Stations are in mm from a stepper motor's flange face, plus outward. The shaft drives a belt pulley on 14 h6 out to +38, with a 5 x 5 x 25 key and an M5 end thread, and runs in two bearings of 17 mm bore at -5 to -17 and -66 to -78. Centred on -40 it carries an axially magnetised ring, 23.1 mm in the bore and 5 mm thick, between two toothed iron cores of 21 mm bore and 17.5 mm length with 4 mm keys 90° apart; behind follow a keyed brake hub of 12 mm bore from -103 to -118, a 12 mm seal lip near -120, and a code disc's hub of 8 mm bore that stops at -126.9. It takes 300 N across at +10, 4.5 N m at the output and 6.8 N m from the brake; the cores' teeth run 0.075 mm from the stator, and 20,000 are made a year.

A magnetic shaft would short the ring's field from core to core. Stainless 303 hardly carries it, and turns freely.

The diameters fall from the middle toward both ends, so every piece slides on from its own end. A 23 mm collar, 5.05 mm long, stops both cores and keeps their pressing force off the 5 mm magnet. Each core first slides on 20.98 mm, where it finds its key, and is then pressed on 21.03 mm; the key sets the angle before the fit bites. The brake hub does the same on 11.98 and 12.02 mm.

Centre holes at both ends serve for grinding the seats, and later the cores' teeth, about one axis, as the 0.075 mm gap demands. The front cone goes 6 mm deep, which opens it to 6.9 mm and leaves a seat 0.96 mm wide round the M5 thread. At 4.6 mm deep its mouth would be 5.3 mm wide and the seat only 0.16 mm, too little to grind on. It goes no deeper, as only 0.5 mm of metal stays between its mouth and the keyseat's floor.

Strength is ample. The side load bends the 17 mm journal at 300 × 21 / 482 = 13 MPa. The brake's 6.8 N m twists the 9.5 mm left under its keyseat at 40 MPa.

The model, in CadQuery:

```python
"""Shaft."""

from math import radians, tan
import cadquery as cq

BELL_L = 16.5
STACK_L = 47
HOUSING_L = 41.5
LEAD_IN = 0.4
REGISTER_H = 2
CORE_L, CORE_BORE = 17.5, 21
CORE_TURN = 90  # between the two cores' keys: twelve and a half teeth
MAGNET_BORE = 23.1
MAGNET_T = 5
BOARD_T = 1.6
SHAFT_D, SHAFT_OUT, SHOULDER_OUT, SHOULDER_R, SHAFT_CHAMFER = 14, 38, 1.5, 0.8, 0.8
END_THREAD, END_THREAD_L, END_DRILL_D, END_DRILL_L = 5, 10, 4.2, 13
FRONT_CENTRE, REAR_CENTRE = 6, 2.6  # depths of the 60 degree centre holes; the front one keeps a seat round the M5 thread
KEY = (5, 25, 3)  # DIN 6885 A: width and height, length, depth in the shaft
BRAKE_KEY = (4, 12, 2.5)  # DIN 6885 A
CORE_KEY = (4, 18, 2.5)  # DIN 6885 A
KEY_GRIP = 0.03  # keyseats are P9
BEARING_BORE = 17
BEARING_W = 12
JOURNAL_D = BEARING_BORE + 0.005  # the upper limit of 17 j5
WAVE_GAP = 1.5
NECK_D, SPLINE_BORE, TAIL_BORE, SLIP = 15, 12, 8, 0.02
CORE_SEAT_D, HUB_SEAT_D = CORE_BORE + 0.03, SPLINE_BORE + 0.02  # press fits
MAGNET_SEAT_D, MAGNET_SEAT_L = MAGNET_BORE - 0.1, MAGNET_T + 0.05  # the cores stop on its shoulders, clear of the magnet
UNDERCUT_D, UNDERCUT_W = 20.4, 1  # at those shoulders
SPLINE_L = 15
SEAL_LEAD = 0.8
DISC_T = 0.5
DISC_OVER_BOARD = 2.8
DISC_HUB_L = 5.8
DISC_SPIGOT_L = 1.5
STACK_FRONT = -BELL_L
STACK_REAR = STACK_FRONT - STACK_L
STACK_MID = STACK_FRONT - STACK_L / 2
HOUSING_AT = STACK_REAR - BELL_L
COVER_AT = HOUSING_AT - HOUSING_L
FRONT_SEAT, REAR_SEAT = -3.5, -78  # floors of the bearing seats
FRONT_SHOULDER, REAR_SHOULDER = FRONT_SEAT - WAVE_GAP - BEARING_W, REAR_SEAT + BEARING_W
NORTH_CORE, SOUTH_CORE = STACK_MID + MAGNET_SEAT_L / 2, STACK_MID - MAGNET_SEAT_L / 2  # the cores' inner faces
SPLINE_AT = -103  # the brake hub's shoulder
ENCODER_AT = COVER_AT - REGISTER_H
DISC_BACK = ENCODER_AT - BOARD_T - DISC_OVER_BOARD - DISC_T
TAIL_SHOULDER, TAIL_END = DISC_BACK + DISC_SPIGOT_L, DISC_BACK - DISC_HUB_L
KEY_AT, BRAKE_KEY_AT = SHAFT_OUT - 0.5 - KEY[1] / 2, SPLINE_AT - SPLINE_L / 2
CORE_KEY_OUT = CORE_L - (CORE_KEY[1] - CORE_KEY[0]) / 2  # a key's flanks clock its core before the press fit bites
NORTH_KEY_AT, SOUTH_KEY_AT = NORTH_CORE + CORE_KEY_OUT, SOUTH_CORE - CORE_KEY_OUT


def lean(length, angle):
    return abs(length) * tan(radians(angle))


def half_section(*points):
    """A section through the axis, from (radius, z) corners."""
    return cq.Workplane("XZ").polyline(points).close()


def ring_section(bore, outside, z0, z1):
    return half_section((bore / 2, z0), (outside / 2, z0), (outside / 2, z1), (bore / 2, z1))


def step(diameter, z, edge=0.3, angle=45):
    """A step of the shaft: its end that is farther from the magnet, and the chamfer there, across and along."""
    return diameter, z, edge, edge / tan(radians(angle))


def press_seat(bore, seat, z, bite, *chamfer):
    """Two steps: from z the part slides, and finds its key; from bite on it is pressed."""
    return [step(bore - SLIP, z, *chamfer), step(seat, bite, (seat - bore + SLIP) / 2, 5)]


FRONT_STEPS = [step(SHAFT_D, SHAFT_OUT, SHAFT_CHAMFER), step(JOURNAL_D, SHOULDER_OUT, LEAD_IN),
               *press_seat(CORE_BORE, CORE_SEAT_D, FRONT_SHOULDER, NORTH_CORE + CORE_L), step(MAGNET_SEAT_D, NORTH_CORE)]
REAR_STEPS = [step(TAIL_BORE - SLIP, TAIL_END, LEAD_IN),
              *press_seat(SPLINE_BORE, HUB_SEAT_D, TAIL_SHOULDER, BRAKE_KEY_AT - (BRAKE_KEY[1] - BRAKE_KEY[0]) / 2, SEAL_LEAD, 25),
              step(NECK_D, SPLINE_AT), step(JOURNAL_D, REAR_SEAT - 1, LEAD_IN),
              *press_seat(CORE_BORE, CORE_SEAT_D, REAR_SHOULDER, SOUTH_CORE - CORE_L), step(MAGNET_SEAT_D, SOUTH_CORE)]
UNDERCUTS = [(NORTH_CORE, NORTH_CORE + UNDERCUT_W), (SOUTH_CORE - UNDERCUT_W, SOUTH_CORE)]
KEYSEATS = [(KEY, SHAFT_D, KEY_AT, 0, KEY[0]), (BRAKE_KEY, SPLINE_BORE, BRAKE_KEY_AT, 0, 0),
            (CORE_KEY, CORE_BORE, SOUTH_KEY_AT, 0, 0), (CORE_KEY, CORE_BORE, NORTH_KEY_AT, CORE_TURN, 0)]


def stepped(steps, way):
    """(radius, z) corners of a shaft's end, from its axis up the steps."""
    corners, below = [], 0
    for diameter, z, edge, along in steps:
        shoulder = [(diameter / 2 - edge, z)] if diameter / 2 - edge > below + 0.01 else []
        corners += [(below, z), *shoulder, (diameter / 2, z + way * along)]
        below = diameter / 2
    return corners


drill_end = SHAFT_OUT - END_DRILL_L
shaft = (
    half_section(*stepped(FRONT_STEPS, -1), *reversed(stepped(REAR_STEPS, 1)))
    .revolve()
    .edges("%CIRCLE")
    .filter(lambda e: abs(e.radius() - SHAFT_D / 2) < 0.01 and abs(e.Center().z - SHOULDER_OUT) < 0.01)
    .fillet(SHOULDER_R)
)
for z0, z1 in UNDERCUTS:
    shaft = shaft.cut(ring_section(UNDERCUT_D, MAGNET_SEAT_D, z0, z1).revolve())
shaft = shaft.cut(
    half_section((0, SHAFT_OUT), (END_DRILL_D / 2, SHAFT_OUT), (END_DRILL_D / 2, drill_end),
                 (0, drill_end - lean(END_DRILL_D / 2, 20))).revolve()
)
shaft = shaft.cut(
    cq.Workplane("XY", origin=(0, 0, SHAFT_OUT)).circle(END_THREAD / 2).extrude(-END_THREAD_L)  # M5
)
for end, depth in ((SHAFT_OUT, -FRONT_CENTRE), (TAIL_END, REAR_CENTRE)):
    shaft = shaft.cut(half_section((0, end), (lean(depth, 30), end), (0, end + depth)).revolve())
for (width, length, depth), diameter, middle, angle, run_out in KEYSEATS:
    keyseat = (
        cq.Workplane("YZ", origin=(diameter / 2 - depth, 0, middle + run_out / 2))
        .slot2D(length + run_out, width - KEY_GRIP, 90)
        .extrude(SHAFT_D / 2)
        .rotate((0, 0, 0), (0, 0, 1), angle)
    )
    shaft = shaft.cut(keyseat)

result = shaft
```
